Each air pad on our measuring machine needs an adjustable pivot that pushes it towards its guide and lets it tip by a fraction of a degree. You're designing that pivot; there are 28 in a machine, so 8,400 a year.

On the pad's side it bears in a hardened seat with a 90° cone, 7 mm across at the mouth and 3.5 mm deep. On the other side it passes through an aluminium wall, 16 or 20 mm thick, threaded M10 x 1. Measured from the pivot's centre, the wall's inner face is 0.7 to 3.3 mm away. A 5 mm high lock nut sits on the outside.

The fitter sets the height from outside, with the nut in place, and must be able to hold the pivot while locking it. The worst load is 1.3 kN, straight along the axis. One design must serve every position. The room is dry, and the joint gets no regular grease.

At 8,400 a year a headed part pays: the stud is cold-headed from 23MnB4 wire, its thread is rolled, and it is hardened and blackened. Hardening matters at the tip, where the whole load passes through a thin ring of contact.

The tip is a ball of 3 mm radius. In a 90° cone it touches on a circle 4.2 mm across, safely inside the 7 mm mouth. Its centre then stands 0.7 mm above the seat's top. Behind the ball the stud widens to 10 mm over 0.8 mm of length, so the pad can tip without touching the shoulder. At the ball's 6 mm root, 1.3 kN makes 1,300 / 28 = 46 MPa.

The longest stack is 3.3 + 20 + 5 = 28.3 mm. A length of 33 mm from the ball's centre leaves 4.7 mm beyond the nut, so one stud suits both walls. A 5 mm hexagon socket in the outer end takes the key while the nut is tightened.

The part in build123d (millimetres):

```python
"""Ball stud."""

from build123d import *

BALL_R = 3
STUD_D, STUD_L, STUD_SHOULDER = 10, 33, 0.8  # M10 x 1; lengths from the middle of the ball
CUT = Mode.SUBTRACT


def turned(profile, place=Location(), mode=Mode.ADD):
    """A body of revolution about z; profile is a list of (radius, z)."""
    with BuildSketch(Plane(place * Location(Plane.XZ))) as half:
        Polygon(*profile, align=None)
    revolve(half.sketch, Axis(place.position, Plane(place).z_dir), mode=mode)


STUD_SOCKET, STUD_SOCKET_L = 5, 5

with BuildPart() as stud:
    turned([(0, 0), (BALL_R, 0), (STUD_D / 2, STUD_SHOULDER), (STUD_D / 2, STUD_L - 0.6), (STUD_D / 2 - 0.6, STUD_L), (0, STUD_L)])
    Sphere(BALL_R)
    with BuildSketch(Plane.XY.offset(STUD_L)):
        RegularPolygon(STUD_SOCKET / 2, 6, major_radius=False)
    extrude(amount=-STUD_SOCKET_L, mode=CUT)

result = stud.part
```
